Users swing a tube block down onto a shaken plate without looking, and two of these parts, 69.5 mm apart, must guide it into place and then hold it sideways; that makes 4,000 a year. Each stands in a blind bore of the 8 mm aluminium plate, 5.00 mm wide and 6 mm deep, and enters a slot in the block that is 8.00 mm wide and 11 mm deep, with a mouth flared to 10.6 mm over the lowest 2.3 mm. It must find the slot from 4 mm to the side, leave at most 0.1 mm of side play, bear up to 49 N sideways at 2,000 rpm, and withstand condensate and 70% ethanol.

Guiding and locating ask for two shapes on one axis, a cone above a cylinder, so the pin is turned. Stainless 303 cuts freely and stands condensate and ethanol.

The cylinder is 7.95 mm across, which leaves 0.05 mm of play in the slot. It rises 6 mm, so about 3.7 mm of it bears above the flared mouth. From there a cone runs to a tip 1.6 mm across at 10.6 mm, 0.4 mm short of the slot's floor. The tip enters the flare from 10.6 / 2 − 0.8 = 4.5 mm aside.

The shank is 5.02 mm across, for a press fit in the 5.00 mm bore, with a small lead-in at its end. It is 5.5 mm long, so the shoulder meets the plate before the shank meets the bore's floor, and this sets the pin's height and keeps it upright.

If one pin took the whole 49 N at the top of its cylinder, the shank would see 49 × 6 / 12.4 = 24 MPa, which is little for this steel.

CAD program (FreeCAD, mm):

```python
"""Centring pin."""

import FreeCAD as App
import Part
from FreeCAD import Vector

GUIDE_D = 8
GUIDE_UP = 6
GUIDE_TIP = (0.8, 10.6)
GUIDE_SHANK = (5, 5.5)
GUIDE_PLAY = 0.05
PRESS = 0.02

r, shank, length = (GUIDE_D - GUIDE_PLAY) / 2, (GUIDE_SHANK[0] + PRESS) / 2, GUIDE_SHANK[1]
points = [
    (0, -length),
    (shank - 0.3, -length),
    (shank, 0.5 - length),
    (shank, 0),
    (r, 0),
    (r, GUIDE_UP),
    GUIDE_TIP,
    (0, GUIDE_TIP[1]),
    (0, -length),
]
profile = Part.Face(Part.makePolygon([Vector(x, 0, z) for x, z in points]))
result = profile.revolve(Vector(0, 0, 0), Vector(0, 0, 1), 360)

Part.show(result)
```
